I need the cover for the front right corner of a robot's base. Datum: the corner's vertical axis, z = 0 at 58 mm above the floor, front toward -y, outward to +x.

Two plates with 102 mm radius rims stand behind it. M3 threads enter them at z = 48 (6 and 45° from straight ahead) and z = 214 (13, 45 and 77°). The cover ends at the gap above, z = 221. Flat strips lie over both its ends, their inner faces 105.4 mm from the axis and their edges 1 mm past it; the plates' lands begin 8 mm past it. A turning wheel hub, 26 mm in diameter, comes out along x at y = -14, z = 27, and widens to 58 mm from x = 114 on. The wheel is fitted after the cover.

Expect shoe and trolley knocks and daily disinfectant. White, 30 a year.

A quarter-round of constant radius can be made from flat sheet, so it is 3 mm white ABS, laser-cut with its holes and rolled hot over a form. No mould is needed for 30 a year, and the colour goes right through, so scratches show less than in paint.

The inside radius is 102 mm, to lie on the plates. The outside comes to 105 mm, which leaves 0.4 mm under the strips. Each end runs 7.5 mm straight past the corner, so the strips hide 6.5 mm of it and the lands stay clear.

The five holes are 3.8 mm for M3, because rolled sheet never lands exactly. The hub leaves through a notch from 68° to the side end, open at the bottom and 102 mm high. Being open, it lets the cover go on over a fitted axle.

The model, in CadQuery:

```python
"""Right base panel."""

from math import cos, radians
import cadquery as cq

FLAT = 58  # half of a flat side
CORNER_R = 102  # of the plates; the panels wrap round it
SKIN_T = 3
PLATE_HALF = FLAT + CORNER_R
PANEL_HALF = PLATE_HALF + SKIN_T  # outside of the white panels
STRIP_PLAY, SKIN_HOLE = 0.4, 3.8  # take up the scatter of cut and rolled sheet
SKIN = PANEL_HALF + STRIP_PLAY  # inside of the black strips
PANEL_TUCK = 7.5  # straight edge of a panel, under a strip
PLATE_T = 8
SKIRT_Z = 58
FLOOR_Z = 102
DECK_Z = 268
GAP_Z = DECK_Z + PLATE_T + SKIN_T
FLOOR_ROW, DECK_ROW = (z + PLATE_T / 2 for z in (FLOOR_Z, DECK_Z))  # heights of the skin screws
FLOOR_FRONT_ANGLES = (6, 45)
DECK_ANGLES = (13, 45, 77)
NOTCH_ANGLE, NOTCH_TOP = 68, 160  # where the axle leaves a front panel


def panel(bottom, top, rows, notched=False):
    """A white corner about its own axis, from -y toward +x. rows: height and angles of its screws."""
    outer_r = CORNER_R + SKIN_T
    c = cos(radians(45))
    skin = (
        cq.Workplane("XY")
        .moveTo(-PANEL_TUCK, -outer_r)
        .lineTo(0, -outer_r)
        .threePointArc((outer_r * c, -outer_r * c), (outer_r, 0))
        .lineTo(outer_r, PANEL_TUCK)
        .lineTo(CORNER_R, PANEL_TUCK)
        .lineTo(CORNER_R, 0)
        .threePointArc((CORNER_R * c, -CORNER_R * c), (0, -CORNER_R))
        .lineTo(-PANEL_TUCK, -CORNER_R)
        .close()
        .extrude(top - bottom)
    )
    for z, angles in rows:
        drill = cq.Workplane("XZ", origin=(0, 0, z - bottom)).circle(SKIN_HOLE / 2).extrude(outer_r + 1)
        for a in angles:
            skin = skin.cut(drill.rotate((0, 0, 0), (0, 0, 1), a))
    if notched:
        notch = cq.Workplane("XY").box(SKIN, SKIN, NOTCH_TOP - bottom, centered=False)
        skin = skin.cut(notch.rotate((0, 0, 0), (0, 0, 1), NOTCH_ANGLE - 90))
    return skin


FRONT_BASE_PANEL = SKIRT_Z, GAP_Z, [(FLOOR_ROW, FLOOR_FRONT_ANGLES), (DECK_ROW, DECK_ANGLES)], True

result = panel(*FRONT_BASE_PANEL)
```
